Cover the engine bay behind the tank of an orchard sprayer. Branches must slide over it, and one person should be able to lift it off.

Coordinates: right of the centre line, behind the tank's rear wall, above ground, in mm.
- Side rails: outer faces at ±451.5, with M6 threads 60 and 440 behind, 388 up.
- Tank: from 816 up, its rear wall leans forward at 45 degrees to a flat top at 958.
- Fan plate: 530 behind.
- Fuel cap, 66 across: (−120, 191), top at 849.
- Exhaust end: (−448, 281, 775). Pressure knob: (345, 275, 708). End of the suction valve's lever, also worked by hand: (130, 108, 488).
- Antenna stud, 12 thick: (195, 50), on top.

The engine's blower draws fresh air down a shaft of 0.018 m² over the tank's slope, left of centre. A sheet baffle of 2.4 kg, welded into the cover 42 behind the tank, parts this shaft from the engine bay. Hot air must leave elsewhere. Annual need: 300.

Following the tank's outline leaves branches only a 3 mm edge to pass. One DC01 sheet, 1.21 mm thick, gets four 45-degree folds: two walls, two slopes and a flat top. It weighs about 8 kg, or 10.5 kg to lift with its baffle, needs no tool of its own and is powder-coated.

The inner faces are 903 mm apart and lie on the side rails, where four 6.6 mm holes take the screws. The walls are 516 mm long. Top and slopes reach 140 mm further forward, over the tank's leaning wall, and so roof the air shaft.

Nineteen slots of 130 × 9 mm above that shaft give 0.022 m², more than the shaft itself. Hot air leaves through seventeen slots further back and fifteen in each wall.

A window of 346 × 218 mm in each wall lets the exhaust out on the left and a hand in to the pressure knob and the suction valve on the right. A 150 mm hole gives room to turn the fuel cap, and a 12.4 mm hole takes the antenna.

The part in build123d (millimetres):

```python
"""Hood. Follows the tank's section, and reaches forward over its rear hip; its origin is the middle of its lower edges,
264 behind the tank's rear wall and 375 above the ground. The y values of hood_y, engine_at and the like count from the tank's front, 900 ahead of that wall."""

from math import cos, radians, sqrt, tan
from build123d import *

sheet_thin = 1.21
plate_thick = 12.7
clearance = {3: 3.4, 4: 4.5, 5: 5.5, 6: 6.6, 8: 9, 10: 11, 12: 13, 14: 15}
rail = 31.75
deck_w = 903
deck_z = 372
deck_top, rail_z = deck_z + rail, deck_z + rail / 2
engine_deck_t = 3.42
engine_deck_top = deck_top + engine_deck_t
tank_h = 402
hip = 140
pad_t = 10
tank_z = deck_top + pad_t
deck_holes = {"harness": (62, 985), "antenna": (195, 950)}
mount_t, crank_h = plate_thick, 133
engine_at = (-110, 1241, engine_deck_top + mount_t + crank_h)  # the crank at the take-off face
hood_y, hood_foot, hood_bolt_y = (906, 1422), 375, (960, 1340)
air_slots_at = (-150, 860)
antenna_at, fuel_cap_at = deck_holes["antenna"], (-10, -150)
CUT = Mode.SUBTRACT


def block(xs, ys, zs, r=0.0, along=None, mode=Mode.ADD):
    """A block between limits; its edges along one axis, or all of them, are rounded."""
    box = Solid.make_box(xs[1] - xs[0], ys[1] - ys[0], zs[1] - zs[0], Plane((xs[0], ys[0], zs[0])))
    add(box.fillet(r, box.edges().filter_by(along) if along else box.edges()) if r else box, mode=mode)


def outline(points, plane=Plane.XY):
    return plane * Face(Wire.make_polygon([Vector(*p) for p in points]))


def bends(points, radii):
    """Start, middle and end of the arc that rounds each inner point of a polyline."""
    for a, b, c, r in zip(points, points[1:], points[2:], radii):
        u, v = (b - a).normalized(), (c - b).normalized()
        half = radians(u.get_angle(v)) / 2
        yield b - u * r * tan(half), b + (v - u).normalized() * r * (1 / cos(half) - 1), b + v * r * tan(half)


def rounded_line(points, radii):
    points = [Vector(*p) for p in points]
    edges, here = [], points[0]
    for a, m, b in bends(points, radii):
        edges += [Edge.make_line(here, a), Edge.make_three_point_arc(a, m, b)]
        here = b
    return edges + [Edge.make_line(here, points[-1])]


def sheet_faces(points, t, radii):
    """Both faces of a folded sheet in section: one runs through the points, the metal lies to their left; radii are inside."""
    points = [Vector(*p) for p in points]
    radii = radii if isinstance(radii, list) else [radii] * len(points)
    ways = [(b - a).normalized() for a, b in zip(points, points[1:])]
    lefts = [Vector(-w.Y, w.X) for w in ways]
    back = [p + (m + n) * t / (1 + m.dot(n)) for p, m, n in zip(points, lefts[:1] + lefts, lefts + lefts[-1:])]
    left_turn = [u.cross(v).Z > 0 for u, v in zip(ways, ways[1:])]
    return (rounded_line(points, [r + t * k for r, k in zip(radii, left_turn)]),
            rounded_line(back, [r + t * (not k) for r, k in zip(radii, left_turn)]))


def folded(points, t, radii, plane):
    front, back = sheet_faces(points, t, radii)
    return plane * Face(Wire([*front, *back, Edge.make_line(front[0] @ 0, back[0] @ 0), Edge.make_line(front[-1] @ 1, back[-1] @ 1)]))


hip_len = hip * sqrt(2)

t, length = sheet_thin, hood_y[1] - hood_y[0]
x, eave, mid = deck_w / 2 + t, tank_z + tank_h - hood_foot, sum(hood_y) / 2
side = [(x, 0), (x, eave), (x - hip, eave + hip)]
with BuildPart() as p:
    extrude(folded(side + [(-u, z) for u, z in side[::-1]], t, 2, Plane.XZ.offset(-length / 2)), length + hip, dir=(0, -1, 0))
    block((-x, x), (-length / 2 - hip, -length / 2), (0, eave - 2), mode=CUT)
    for s in (-1, 1):
        slope = Plane((s * x, -length / 2, eave), x_dir=(0, s, 0), z_dir=(s, 0, 1))
        extrude(outline([(0, -6), (0, 2), (-s * hip, hip_len - 2), (-s * hip, -6)], slope), 6, both=True, mode=CUT)
    with BuildSketch(Plane.YZ):
        with Locations((-20, 319)):  # for a hand to the suction valve and the pressure knob, and for the exhaust
            RectangleRounded(length - 170, 218, 30)
        with Locations((0, 125)), GridLocations(28, 1, 15, 1):
            SlotOverall(100, 9, rotation=90)
        with Locations(*[(y - mid, rail_z - hood_foot) for y in hood_bolt_y]):
            Circle(clearance[6] / 2)
    extrude(amount=x, both=True, mode=CUT)
    with BuildSketch(Plane.XY.offset(eave + hip)):
        with Locations((engine_at[0] + fuel_cap_at[0], engine_at[1] + fuel_cap_at[1] - mid)):
            Circle(75)
        with Locations((antenna_at[0], antenna_at[1] - mid)):
            Circle(6.2)
        with Locations((0, 130)), GridLocations(28, 1, 17, 1):
            SlotOverall(130, 9, rotation=90)
        with Locations((air_slots_at[0], air_slots_at[1] - mid)), GridLocations(16, 1, 19, 1):  # the engine's cooling air comes in here
            SlotOverall(130, 9, rotation=90)
    extrude(amount=-t, mode=CUT)

result = p.part
```
